- Main bending member of a drone's detachable outer wing.
- Distances run outward from the wing's root face.
- Held by a plywood rib at 0 to 6 mm and a plywood collar at 251 to 257 mm. Both also grip the wing joint's 35 mm square socket, which lies just ahead.
- The tip fairing is bonded over it from 1,040 mm outward, with a sleeve 34 mm long.
- Foam cores are bonded to it all along.
- Height between the skins shrinks toward the tip, to 28 mm.
- At 3 g, bending peaks at the collar with 131 N m and falls to almost nothing at the tip.
- Yearly need: 120. No special tools.

Bending peaks at the collar, 251 mm out, and the height is least at the tip. A tapered spar would follow both, but it would need machining or lay-up. A straight stock tube needs one saw cut at each end.

The tip decides the height. A 20 mm square tube leaves about 4 mm on either side for foam under each skin. A square section also gives the foam and the ribs flat faces to bond to.

The collar decides the wall. At 2.5 mm the section modulus is 911 mm³, and 131 N m gives 144 MPa, or 60% of the yield of 6061-T6. A wall of 1.5 mm would stand at 206 MPa, which leaves too little for a hard gust.

The tube is 1,074 mm long, from the root face to the far end of the fairing's sleeve. It has no holes, because every joint on it is bonded. Anodising protects it and, left unsealed, helps the adhesive hold; a sealed coat would bond poorly.

CAD program (CadQuery, mm):

```python
"""Outer spar. y runs outward from the drone's middle; the wing's root face is at y = 666."""

import cadquery as cq

STUB_OUT = 666
OUTER_SPAR = 20
OUTER_SPAR_WALL = 2.5
OUTER_SPAR_END = 1740


def square_tube(size, wall, start, end):
    """A square tube along y."""
    return (
        cq.Workplane("XZ", origin=(0, start, 0))
        .rect(size, size)
        .rect(size - 2 * wall, size - 2 * wall)
        .extrude(start - end)
    )


def make_outer_spar():
    return square_tube(OUTER_SPAR, OUTER_SPAR_WALL, STUB_OUT, OUTER_SPAR_END)


result = make_outer_spar()
```
